- The outer cloth of a chest side pad on a standing frame: the side that faces away from the user.
- Datum: the rear edge of the pad's plywood core, at mid-height.
- Core: 128 mm long, 114 mm high, 15 mm thick. Corner radii are 25 mm at the rear and 43 mm at the front. The edge of its outer face is rounded at 10 mm.
- Foam of the same outline lies on the core's inner face, 12 mm thick. Its far edge is rounded at 10 mm.
- A second cloth covers the foam's face and is sewn to this one.
- A steel bracket lies flat on the outer face. Four 4.2 mm screws pass through it into the core, at 29 and 57 mm from the rear edge and 12 mm above and below the middle.
- 600 a year; left and right should be the same.

The cover has to round the core's edge and meet the foam's cloth without a seam against the user. It is one piece of 1 mm cloth, drawn over the core, glued and trimmed.

The foam's side is straight for only 2 mm before its own rounding begins. The seam lies in the middle of that, 1 mm past the core. The cover is therefore 17 mm deep: the core, its own thickness and that 1 mm.

On the outside it follows the core's 10 mm edge at an 11 mm radius, gentle enough for the cloth to lie without cuts along the straight sides. The corners need darts. From the middle of a rear corner's curve, the cloth measures 15 + 16.5 + 6 = 37.5 mm to the seam, but the seam's radius there is only 25.5 mm. Over a quarter turn that leaves 19 mm of cloth too much, and the front corners have the same surplus. Two darts, each 9.4 mm wide at the seam and tapering to nothing where the rounding begins, are sewn at every corner before the cover is glued.

Four 5 mm holes are pierced for the screws. They are wider than the 4.2 mm threads, so a turning screw does not catch the cloth and wind it up. Outline and holes are the same above and below the middle, so one piece serves both sides.

The model, in build123d:

```python
"""Chest pad cover.

x runs forward from a point 193 mm behind the core's rear edge, y is zero at mid-height,
and z runs outward, away from the user, from the core's inner face.
"""

import math
from build123d import *

PLY = 15
CLOTH = 1
PAD_ROUND = 10
CHEST_PAD_FOAM = 12
CHEST_PAD_SCREWS = ((222, 12), (250, -12))
CHEST_PAD_OUTLINE = [(192, -58, 26), (322, -58, 44), (322, 58, 44), (192, 58, 26)]
HIGH = (Align.CENTER, Align.CENTER, Align.MAX)
X, Y, Z = Vector(1, 0, 0), Vector(0, 1, 0), Vector(0, 0, 1)
SIDES = (1, -1)  # the two sides of the pad's middle, above and below


def at(origin, z=Z, x=None):
    """A place whose z axis points along z."""
    z = Vector(z).normalized()
    return Location(Plane(Vector(origin), x_dir=x if x is not None else (X if abs(z.X) < 1e-6 else Y.cross(z) if abs(z.Y) < 1e-6 else Z.cross(z)), z_dir=z))


def corners(points, closed=True):
    """For each corner: the point, its radius, and the directions in and out."""
    p = [Vector(q[0], q[1]) for q in points]
    for k, q in enumerate(points):
        into, out = (p[k] - p[k - 1]).normalized(), (p[(k + 1) % len(p)] - p[k]).normalized()
        if not closed:
            into, out = out if k == 0 else into, into if k == len(p) - 1 else out
        yield p[k], q[2] if len(q) > 2 else 0, into, out


def grown(points, by, closed=True):
    """The same corners, moved to the right of their run: outward, if they run counter-clockwise."""
    moved = []
    for p, r, a, b in corners(points, closed):
        q = p + (a + b).cross(Z) * by / (1 + a.dot(b))
        moved.append((q.X, q.Y, r + math.copysign(1, a.cross(b).Z) * by if r else 0))
    return moved


def outline(points, plane=Plane.XY):
    """A face through corners (x, y, radius)."""
    marks = []
    for p, r, a, b in corners(points):
        half = math.radians(a.get_angle(b) / 2)
        run = r * math.tan(half)
        marks.append((p - a * run, p + (b - a).normalized() * r * (1 / math.cos(half) - 1) if run else None, p + b * run))
    with BuildSketch(plane) as sketch:
        with BuildLine():
            for (start, middle, end), following in zip(marks, marks[1:] + marks[:1]):
                if middle is not None:
                    ThreePointArc(start, middle, end)
                if (following[0] - end).length > 1e-4:
                    Line(end, following[0])
        make_face()
    return sketch.sketch


def hole(where, into, d, depth):
    with Locations(at(where, -Vector(into))):
        Cylinder(d / 2, depth, align=HIGH, mode=Mode.SUBTRACT)


def crowned(points, z0, z1, radius):
    """A pad from z0 to z1 whose upper edge is rounded."""
    with BuildPart() as pad:
        extrude(outline(points, Plane.XY.offset(z0)), amount=z1 - z0)
        fillet(pad.edges().group_by(Axis.Z)[-1], radius)
    return pad.part


CHEST_PAD_HOLES = [(w, s * u) for w, u in CHEST_PAD_SCREWS for s in SIDES]
points = CHEST_PAD_OUTLINE
screws = CHEST_PAD_HOLES
thickness = CHEST_PAD_FOAM

seam = PAD_ROUND + 1 - thickness
with BuildPart() as cloth:
    add(crowned(points, seam, PLY + CLOTH, PAD_ROUND + CLOTH))
    add(crowned(grown(points, -CLOTH), seam - 1, PLY, PAD_ROUND), mode=Mode.SUBTRACT)
    for x, y in screws:
        hole((x, y, PLY + CLOTH), -Z, 5, CLOTH)

result = cloth.part
```
